Each driven wheel of a robotic mower turns on an axle outside the sealed chassis. This part carries that axle and the gearmotor and closes the chassis port. Distances run outward from the chassis face.

- Port: 43 mm, with an O-ring in a seat 48 mm across. Four 3.5 mm tapping screws stand at radius 29.3 mm, at 45 degrees to the axes.
- Gearmotor: 42 mm, its face at 0, with a 23.9 mm spigot 2 mm high. It has four M3 threads at radius 17.5 mm, also at 45 degrees.
- The axle arrives with two bearings, 15 × 24 × 5 mm, pressed on. They lie at 2.2 to 7.2 and 19.5 to 24.5 mm.
- A 14 × 24 × 5 mm shaft seal must run between 25.7 and 32.5 mm.
- The wheel's hub turns from 34.5 mm outward.
- Loads: 100 N across the axle at 38 mm, and 8.5 N m of motor torque.
- Wet grass outside, dry inside. 40,000 a year.

The load at 38 mm puts about 190 N on the outer bearing and 90 N on the inner one. Both need round, aligned seats, and the gearbox screws should clamp metal on metal. I choose die-cast aluminium A380, with only the seats machined.

A 3 mm plate covers the port and carries both screw circles. From it rises a tower 28.4 mm across at its end, braced by four ribs, that stops at 32 mm, 2.5 mm short of the hub.

One 24.01 mm bore runs 24.5 mm deep from the inner face, so the axle slides in with both bearings on it. A 2 mm shoulder stops the outer bearing, and the gearbox spigot closes the bore with 0.2 mm of play. The seal has its own seat beyond the shoulder, where the casting's two cores meet.

The gearbox screws pass from wet to dry. Each hole therefore has a recess in the inner face, 5.7 mm wide and 0.75 mm deep, for a small O-ring.

The part in CadQuery (millimetres):

```python
"""Motor mount. Z runs outward along the axle from the middle of the mower; the chassis face lies at z = 122."""

from math import cos, radians, tan
import cadquery as cq

WALL = 3  # plate
CLEAR = 3.9
MOUNT_Y = 122
MOUNT_SCREW_R = 29.3
MOUNT_END_Y = 154
PORT_D = 43
GEARBOX_SCREW_R = 17.5
BEARING = (15, 24, 5)
BEARINGS_Y = (124.2, 141.5)
SHAFT_SEAL_Y = 148.5
BEARING_SEAT = BEARING[1] + 0.01
SCREW_RING_SEAT = (5.7, 0.75)


def slope(angle):
    return tan(radians(angle))


def hole(d, z0, z1):
    return cq.Workplane("XY", origin=(0, 0, z0)).circle(d / 2).extrude(z1 - z0)


def turned(profile):
    """A body of revolution about Z through (r, z)."""
    return cq.Workplane("XZ").polyline(profile).close().revolve(360, (0, 0, 0), (0, 1, 0))


def make_motor_mount_casting():
    cored, face, inner, outer = BEARING[1] / 2 - 0.4, MOUNT_Y + WALL, BEARINGS_Y[1] + BEARING[2] - 0.3, SHAFT_SEAL_Y + 0.3
    side = 2 * MOUNT_SCREW_R * cos(radians(45)) + 10
    boss_r = BEARING[1] / 2 + 2.2

    plate = cq.Workplane("XY", origin=(0, 0, MOUNT_Y)).rect(side, side).extrude(WALL).edges("|Z").fillet(5)
    casting = plate.union(hole(PORT_D + 10, MOUNT_Y, face))
    casting = casting.union(turned([(0, face - 1), (boss_r + (MOUNT_END_Y - face + 1) * slope(0.7), face - 1),
                                    (boss_r, MOUNT_END_Y), (0, MOUNT_END_Y)]))

    rib = (
        cq.Workplane("XY", origin=(0, 0, face - 1))
        .polyline([(13, -1.1), (25, -1.1), (25, 1.1), (13, 1.1)]).close()
        .workplane(offset=16)
        .polyline([(13, -0.8), (15, -0.8), (15, 0.8), (13, 0.8)]).close()
        .loft()
    )
    for k in range(4):
        casting = casting.union(rib.rotate((0, 0, 0), (0, 0, 1), 90 * k))

    casting = casting.cut(turned([(0, MOUNT_Y), (cored + 0.9, MOUNT_Y), (cored, MOUNT_Y + 0.9), (cored - 0.35, inner), (cored - 1.2, inner), (cored - 1.3, outer), (cored - 0.15, outer),
                                  (cored, MOUNT_END_Y - 0.9), (cored + 0.9, MOUNT_END_Y), (0, MOUNT_END_Y)]))
    return (
        casting
        .faces("<Z").workplane(origin=(0, 0, MOUNT_Y))
        .polarArray(MOUNT_SCREW_R, 45, 360, 4).hole(CLEAR)
        .faces("<Z").workplane(origin=(0, 0, MOUNT_Y))
        .polarArray(GEARBOX_SCREW_R, 45, 360, 4).cboreHole(3.3, *SCREW_RING_SEAT)
    )


mount = (
    make_motor_mount_casting()
    .cut(hole(BEARING_SEAT, MOUNT_Y - 1, BEARINGS_Y[1] + BEARING[2]))
    .cut(hole(BEARING_SEAT, SHAFT_SEAL_Y, MOUNT_END_Y + 1))
)

result = mount
```
